- Top of a benchtop sputter coater's cabinet, 450 mm deep and 520 wide. It carries the vacuum chamber and the lid's hinge pillar.
- Datum: middle of the top, x forward, y to the right seen from the front.
- Chamber baseplate: 197 mm across, centred at (-11, -81), with six M4 threads on a 184 circle, the first 30° from x. Fittings under it reach 85 mm from its centre and must pass through.
- Pillar: centred at (-130, -81), with four M4 threads at ±8 in x and ±16 in y, and a cable bush for a 14 mm hole.
- A 4 mm steel plate below ties pillar to baseplate and must earth the deck.
- Ribs 16 mm high and ledges with 15 mm legs are to be hidden inside.
- The 2.5 mm front panels stand 8 mm back from the cabinet's front; cover their upper edge.
- Load: about 7 kg, and 14 N m from a push on the open lid.
- 200 a year, no press tools. The deburring tumbler takes 300 mm.

The plate below takes the hinge's bending, so the deck can be thin sheet: 1.5 mm DC01, laser cut and folded into a pan, which needs no tool of its own.

The pan is 19 mm deep. That leaves 17.5 mm under the sheet and hides the 16 mm ribs. Front and rear walls end in 10 mm returned lips. The front one bridges the 8 mm recess and laps 2 mm over the panels' edge.

A 173 mm opening lets the chamber's fittings through with 1.4 mm to spare at the widest. It still leaves the baseplate a seat 12 mm wide all round. The screw holes are 4.5 mm, and the cable bush gets its 14 mm hole.

At 520 mm the deck is too long for the tumbler, so its rim is brushed to a 0.3 mm break. It is powder coated after the ribs and ledges are welded in, with the lower plate's seat masked for the earth contact. The corners keep their open bend reliefs, which show.

The model, in CadQuery:

```python
"""Deck."""

import math
import cadquery as cq

DEPTH = 450
WIDTH = 520
PAN, LIP = 19, 10  # depth of the folded pans, and of their returned lips
SHEET, BEND_R = 1.5, 1.2
CORNER_GAP = 0.5  # the pans' corners keep their bend reliefs
EDGE_BREAK = 0.3  # on the deck's rim, as the deck is too long for the tumbler
CX, CY = -11, -81
DECK_HOLE = 173
BASE_PCD = 184
PIVOT_X = -130
CABLE_HOLE = 14
PILLAR_SCREWS = [(x, y) for x in (-8, 8) for y in (-16, 16)]
CLEAR = {3: 3.4, 4: 4.5, 5: 5.5, 6: 6.6}


def around(diameter, count, start=0):
    """Points evenly spaced on a circle."""
    angles = [math.radians(start + k * 360 / count) for k in range(count)]
    return [(diameter / 2 * math.cos(a), diameter / 2 * math.sin(a)) for a in angles]


def shifted(points, by):
    return [(u + by[0], v + by[1]) for u, v in points]


BASE_SCREWS = around(BASE_PCD, 6, 30)


def block(length, width, height, z=0, places=((0, 0),)):
    """Boxes standing on the height z."""
    return (
        cq.Workplane("XY", origin=(0, 0, z))
        .pushPoints(list(places))
        .box(length, width, height, centered=(True, True, False))
    )


def pan(length, width, edge):
    """A folded pan on z = 0, with lips returned at both ends. The walls run on to close the corners."""
    bend, end, flank = BEND_R + SHEET, length / 2, width / 2
    flanks = (
        block(2 * (end - bend), width, PAN)
        .edges("|X and <Z")
        .fillet(bend)
        .cut(block(length, width - 2 * SHEET, PAN, SHEET).edges("|X and <Z").fillet(BEND_R))
    )
    ends = (
        block(length, 2 * (flank - bend - CORNER_GAP), PAN)
        .edges("|Y")
        .fillet(bend)
        .cut(block(length - 2 * SHEET, width, PAN - 2 * SHEET, SHEET).edges("|Y").fillet(BEND_R))
        .cut(block(length - 2 * LIP, width, PAN, PAN / 2))
    )
    ear = (bend + CORNER_GAP, PAN - bend - CORNER_GAP)
    flank_ears = block(
        length, SHEET, PAN - ear[0], ear[0],
        [(0, side * (width - SHEET) / 2) for side in (-1, 1)],
    )
    end_ears = block(
        SHEET, width - 2 * (SHEET + CORNER_GAP), ear[1] - ear[0], ear[0],
        [(side * (length - SHEET) / 2, 0) for side in (-1, 1)],
    )
    part = flanks.union(ends).union(flank_ears).union(end_ears)
    # all round the rim; no finger reaches into the bend reliefs
    return (
        part.faces()
        .filter(lambda face: any(abs(e.Length() - SHEET) < 0.01 for e in face.Edges()))
        .edges()
        .filter(lambda e: e.Length() > 2 * bend)
        .chamfer(edge)
    )


result = (
    pan(DEPTH, WIDTH, EDGE_BREAK)
    .rotate((0, 0, 0), (1, 0, 0), 180)
    .copyWorkplane(cq.Workplane("XY"))
    # What passes through the deck and its stiffener
    .pushPoints([(CX, CY)])
    .hole(DECK_HOLE)
    .pushPoints([(PIVOT_X, CY)])
    .hole(CABLE_HOLE)
    .pushPoints(shifted(BASE_SCREWS, (CX, CY)) + shifted(PILLAR_SCREWS, (PIVOT_X, CY)))
    .hole(CLEAR[4])
)
```
